The shoulder casting of a small robot arm has an upright 68 mm hole through its saddle, used once to drive screws further down. Design the closure. Take the hole's axis as datum, x forward.

The saddle's top is level from x = -24 to 17. In front of that it falls away at about 40 degrees, over a 20 mm radius; behind, it drops 2 mm in 51. Draft makes the level part 0.7 mm lower in the middle plane than at the hole's sides; the wall is 4.5 mm thick there and 5.9 at the sides. The hole is left as cast. Laid back, the arm sweeps 1.8 mm above the saddle. In the middle plane a motor lies 6.5 mm below the saddle's top.

It must keep out coolant mist and dust, stay put when the arm moves fast, and come out by hand for repairs. There is no load beyond its own weight. We build 300 arms a year.

A rough cast hole can't seal against a hard lid, and there is no height for screw heads. I use a pressed plug of NBR rubber, which stands oil and takes up the casting's scatter.

The plug is 4 mm thick and follows the saddle's shape, so it bends down in front like the wall round it. In the middle plane its top lies 0.2 mm under the saddle, which leaves 2 mm to the passing arm. Its underside is 4.2 mm down, still 2.3 mm above the motor.

The body is 66 mm across, 1 mm clear of the hole all round, so it goes in easily. Only a lip at the bottom grips: 0.6 mm thick and 70.4 mm across. It folds back as the plug is pushed in and presses on the hole's wall. A lip of 1.2 mm would be 0.2 mm thicker than the gap it folds into, so it would jam and could bow the thin plug up toward the arm. At 0.6 mm it has 0.4 mm to spare, which also leaves room for a hole cast a little small. There is nothing to grip on top: for repairs the motor comes out first, and fingers push the plug up from below. Because the shape isn't round in side view, the plug fits in only one direction.

CAD program (CadQuery, mm):

```python
"""Saddle plug."""

import cadquery as cq

SADDLE = [(-24, 278.5), (24, 278.5), (62, 246), (120, 246), (120, 420), (-75, 420), (-75, 276.5)]  # its rear end falls away under the arm's neck
SADDLE_R = 20  # rounds the two hollow corners at x = -24 and 24
SADDLE_HOLE = 68
J2_MOTOR_Z = 241


def rod(r, length):
    return cq.Workplane("XY", origin=(0, 0, J2_MOTOR_Z)).circle(r).extrude(length)


def saddle(depth):
    """The saddle's outline, grown by a depth and carried across the arm."""
    return (
        cq.Workplane("XZ", origin=(0, 40, 0))
        .polyline(SADDLE)
        .close()
        .offset2D(depth)
        .extrude(80)
        .edges("|Y")
        .filter(lambda e: abs(e.Center().x) < 40)
        .fillet(SADDLE_R - depth)
    )


def saddle_band(top, bottom):
    """What lies between two depths under the saddle."""
    return saddle(bottom).cut(saddle(top))


SADDLE_PLUG = (1.2, 5.2)  # its top and underside below SADDLE, the outline at the saddle's sides; draft makes the real surface 1 mm lower in the middle plane
BARB, BARB_T, PLUG_PLAY = 1.2, 0.6, 1  # a rubber plug's lip folds back in its cored hole, so it is thinner than the play

plug = (
    saddle_band(*SADDLE_PLUG)
    .intersect(rod(SADDLE_HOLE / 2 - PLUG_PLAY, 50))
    .union(saddle_band(SADDLE_PLUG[1] - BARB_T, SADDLE_PLUG[1]))
    .intersect(rod(SADDLE_HOLE / 2 + BARB, 50))
)

result = plug
```
